Could you do the underside skin of the rover's body? It keeps dust and stones off the electronics. Widths are from the centre line, heights from the ground, lengths from the middle.

It lies on a rim on each bulkhead, whose faces are at ±323.9. The rim is flat at height 235.2 out to ±47.6, then rises outwards at 33°. It has M3 threads in the slopes at ±82, 6 mm in from each face. The side skins hang down outside yours, with their inner faces at ±114.8 and lower edges at height 279. Three M3 screws a side come in through them at height 285.5, at 0 and ±220; nobody can reach behind.

The 5 kg payload hangs from bars above, so its four M5 screws only pass through, at ±25 and ±50. A 16 mm socket sits in the centre. Stay above 225. Two a year.

Since the bars carry the payload, this skin only has to stand up to stones and handling. 1.2 mm 5052 does that at about 0.6 kg and folds without cracking. It is laser-cut and takes four bends on the brake, with no special tooling.

The section follows the bulkhead rims: a flat 96 mm wide with its outer face at 234, two slopes, and a short upright flange on each side. The flanges run up to 291 just inside the side skins, so the lap sheds dust and the bends stiffen the long edges. At 647.4 mm long the pan fits between the bulkheads with 0.2 mm at each end.

Nobody can hold a nut behind the seam, so each flange has three 4.2 mm holes for pressed-in M3 nuts. The slopes have 3.6 mm holes for the rim screws. The flat has four 5.5 mm holes and one of 16.3 for the socket.

CAD program (FreeCAD, mm):

```python
"""Belly pan."""

import math

import FreeCAD as App
import Part
from FreeCAD import Vector

WHEELBASE = 770
LEG_Y = WHEELBASE / 2
END_PLAY = 0.1
PRINT_GAP = 0.3
CLEAR = {2.5: 2.9, 3: 3.4, 4: 4.5, 5: 5.5}
CLINCH_HOLE = 4.2  # self-clinching nut M3
BONE_W = 70
FLANGE = 1
WASHER_T = 1
THRUST = WASHER_T + END_PLAY + FLANGE  # from a hub's face to the plate
GEAR_W = 12
HUB_L = 4
PLATE_T = 8
SPIGOT_L = 12
SKIN_T = 1.2
SKIN_R = 2
GEAR_Y = LEG_Y - BONE_W / 2 - HUB_L - GEAR_W
PLATE_Y = GEAR_Y - THRUST
TUB_Y = PLATE_Y - PLATE_T
TUB = [(28, 417), (116, 292), (116, 278), (48, 234)]
LAP = 13
SOCKET_D = 16
PAYLOAD_X = 25
PAYLOAD_Y = 50
SEAM_SCREWS = (-220, 0, 220)


def both(half):
    """A whole outline from its +x half."""
    return [*half, *((-x, *rest) for x, *rest in reversed(half) if x)]


def pairs(half):
    return [(s * x, z) for x, z in half for s in (-1, 1)]


def outline(corners):
    """A polygon from (point, radius) corners; a radius of 0 leaves the corner sharp."""
    bends = []
    for k, (p, r) in enumerate(corners):
        if not r:
            bends.append((p, p, p))
            continue
        u = (corners[k - 1][0] - p).normalize()
        v = (corners[(k + 1) % len(corners)][0] - p).normalize()
        half = u.getAngle(v) / 2
        t = r / math.tan(half)
        middle = p + (u + v).normalize() * (r / math.sin(half) - r)
        bends.append((p + u * t, middle, p + v * t))
    edges = []
    for k, (start, middle, end) in enumerate(bends):
        edges.append(Part.LineSegment(bends[k - 1][2], start).toShape())
        if corners[k][1]:
            edges.append(Part.Arc(start, middle, end).toShape())
    return Part.Face(Part.Wire(edges))


def drilled(place, d, depth):
    """A drill that goes in from that place, and 1 past both ends."""
    origin, way = place
    out = Vector(way).normalize()
    return Part.makeCylinder(d / 2, depth + 2, origin + out, out * -1)


def skin_screws(sides):
    """Places on the middle of those sides of the tub (0: flank, 2: bilge), at its front end; each with its way outward."""
    places = []
    for k in sides:
        (x0, z0), (x1, z1) = TUB[k], TUB[k + 1]
        for s in (-1, 1):
            places.append((Vector(s * (x0 + x1) / 2, SPIGOT_L / 2 - TUB_Y, (z0 + z1) / 2), Vector(s * (z0 - z1), 0, x1 - x0)))
    return places


def seam_screws():
    """Where the +x flank laps over the belly pan."""
    return [(Vector(TUB[1][0], y, TUB[1][1] - LAP / 2), Vector(1, 0, 0)) for y in SEAM_SCREWS]


def twice(places):
    """These places, and the same turned half round."""
    return places + [(Vector(-p.x, -p.y, p.z), Vector(-w.x, -w.y, w.z)) for p, w in places]


BELLY_Z = TUB[3][1]


def payload_holes():
    """(place, diameter) in the belly pan: four for screws and one for the socket."""
    spots = [(x, y, CLEAR[5]) for x, y in pairs([(PAYLOAD_X, -PAYLOAD_Y), (PAYLOAD_X, PAYLOAD_Y)])] + [(0, 0, SOCKET_D + PRINT_GAP)]
    return [((Vector(x, y, BELLY_Z), Vector(0, 0, -1)), d) for x, y, d in spots]


def bent_strip(outer, thickness, radius=SKIN_R):
    """The section of a bent sheet whose outer face, on the left hand, runs through these points."""
    line = [Vector(x, 0, z) for x, z in outer]
    normals = [Vector(b.z - a.z, 0, a.x - b.x).normalize() for a, b in zip(line, line[1:])]
    near, far = [], []
    for k, p in enumerate(line):
        m, n = normals[max(k - 1, 0)], normals[min(k, len(normals) - 1)]
        q = p + (m + n) * (thickness / (1 + m.dot(n)))
        bend = 0 < k < len(line) - 1
        near.append((p, radius + thickness if bend else 0))
        far.append((q, radius if bend else 0))
    return outline(near + far[::-1])


def pan_line():
    """Its flanges lap inside the flanks' skirts."""
    (x0, z0), (x1, z1) = TUB[2], TUB[3]
    x = x0 - SKIN_T
    return both([(x, TUB[1][1] - 1), (x, z0 - SKIN_T * (z0 - z1) / (x0 - x1)), (x1, z1)])


SKIN_L = 2 * (TUB_Y - 0.2)

pan = bent_strip(pan_line(), SKIN_T).extrude(Vector(0, SKIN_L, 0))
pan.translate(Vector(0, -SKIN_L / 2, 0))

holes = [drilled(at, CLEAR[3] + 0.2, SKIN_T) for at in twice(skin_screws((2,)))]
holes += [drilled(at, CLINCH_HOLE, 2 * SKIN_T) for at in twice(seam_screws())]
holes += [drilled(at, d, SKIN_T) for at, d in payload_holes()]

result = pan.cut(holes)
Part.show(result)
```
